- The rigid body of a floor robot's drive wheel.
- Datum: the outer face of the axle bearing's inner ring, which is 10 mm in bore and 12.9 mm across; distances run away from the bearing.
- The axle is a hexagon from 0 to 9.4 mm, 8 mm across flats at 0 and narrowing by 0.6° a side to 7.8 mm at its end, with a central hole for a 2.9 mm screw, 9.5 mm long, head 5.5 mm across.
- The screw must clamp the wheel against the inner ring.
- A fixed boss, 23.2 mm across with a 16 mm hole, surrounds the axle up to 1.5 mm.
- A soft tyre, 69 mm across and 23 mm wide, has its middle at 9.5 mm. It must not creep sideways and needs 4 mm of rubber in all.
- Torque up to 0.75 N m; half the robot's weight, 20 N. Hair and dust.
- 200,000 a year.

ABS is stiff enough here, moulds cheaply and lets the tyre be moulded straight over it.

The wheel is a cup that opens toward the bearing, so the fixed boss reaches inside it and hair has a crooked way to the axle. A disc 2 mm thick closes the far side, and six ribs tie the rim to the hub.

The hub's end bears on the inner ring. Its hexagonal socket is 10 mm deep, and the axle ends at 9.4 mm. That 0.6 mm gap makes sure the screw pulls the hub against the bearing and not against the axle's end. The axle presses square to the socket's flats, near their corners, so its lever is half a flat, 2.3 mm. At 0.75 N m each corner of the hexagon carries about 0.75 / (6 × 0.0023) = 54 N, spread over 9.4 mm. The hub's wall is still 1.5 mm thick at the corners. The screw's head sits deep in the hub, on a 2 mm web.

The rim is 59 mm across, with a bead 0.85 mm proud round its middle. The bead keys the tyre sideways and leaves 4.1 mm of rubber over it.

CAD program (build123d, mm):

```python
"""Wheel."""

from functools import cache
from build123d import *

DRAFT = 0.6
SKIN = 2.0
CLEAR = 3.2
TRACK = 235
TYRE_W = 23
RIM_R = 29.5
ARM_X = 130
AXLE_AF = 8
AXLE_L = 13


def outline(corners, r=0):
    """A polygon; a corner is (x, y), rounded by r, or (x, y, its own radius)."""
    if sum(p[0] * q[1] - q[0] * p[1] for p, q in zip(corners, corners[1:] + corners[:1])) < 0:
        corners = corners[::-1]
    with BuildSketch() as s:
        Polygon(*[c[:2] for c in corners], align=None)
        for c in corners:
            if radius := c[2] if len(c) > 2 else r:
                fillet(s.vertices().sort_by_distance((*c[:2], 0))[0], radius)
    return s.sketch


def rect(x0, y0, x1, y1, r=0, more=0):
    x0, y0, x1, y1 = min(x0, x1) - more, min(y0, y1) - more, max(x0, x1) + more, max(y0, y1) + more
    return outline([(x0, y0), (x1, y0), (x1, y1), (x0, y1)], r)


def hexagon(af):
    with BuildSketch() as s:
        RegularPolygon(af / 2, 6, major_radius=False)
    return s.sketch


def merged(*shapes):
    with BuildSketch() as s:
        for shape in shapes:
            add(shape)
    return s.sketch


def drafted(shape, z0, z1, lean=DRAFT, on=Plane.XY):
    """The sketch extruded from z0 to z1 over a plane; it narrows by lean on its way."""
    way, solids = on.z_dir * (1 if z1 > z0 else -1), []
    for face in shape.faces():
        with BuildPart() as p:
            extrude(on.offset(z0).location * face, abs(z1 - z0), dir=way, clean=False)
            if lean:
                draft([f for f in p.faces() if abs(f.normal_at().dot(way)) < 0.5], Plane(on.offset(z0).origin, z_dir=way), lean)
        solids += p.solids()
    return solids


def pad(shape, z0, z1, lean=DRAFT, on=Plane.XY):
    add(drafted(shape, z0, z1, lean, on))


def pocket(shape, z0, z1, lean=DRAFT, on=Plane.XY):
    add(drafted(shape, z0, z1, lean, on), mode=Mode.SUBTRACT)


def revolved(profile, centre=(0, 0), arc=360):
    """A profile of (r, z) corners, turned about an upright axis."""
    with BuildPart() as p:
        revolve(Plane.XZ.location * outline(profile), Axis.Z, arc)
    return Pos(*centre) * p.part


@cache
def make_wheel():
    """Drawn about the tyre's middle, with the open side, toward the bearing, up; the brief's datum is z = 9.5, and its distances run down."""
    half, web = TYRE_W / 2 - 0.5, ARM_X - TRACK / 2 - AXLE_L
    with BuildPart() as wheel:
        add(revolved([(CLEAR / 2, web), (CLEAR / 2, web - SKIN), (3.4, web - SKIN), (3.6, -half), (RIM_R - 0.15, -half), (RIM_R, -1), (RIM_R + 0.8, -0.9), (RIM_R + 0.85, 0), (RIM_R + 0.8, 0.9), (RIM_R, 1), (RIM_R - 0.15, half),
                      (RIM_R - 1.9, half), (RIM_R - 2.2, SKIN - half), (6.4, SKIN - half), (6.15, web + AXLE_L - 3), (3.5, web + AXLE_L - 3), (3.5, web)]))
        pocket(hexagon(AXLE_AF + 0.04), web + AXLE_L - 3, web)
        pad(merged(*[Rot(0, 0, a) * rect(6, -0.6, RIM_R - 1.9, 0.6) for a in range(0, 360, 60)]), SKIN - half, 2)  # ribs
    return wheel.part


result = make_wheel()
```
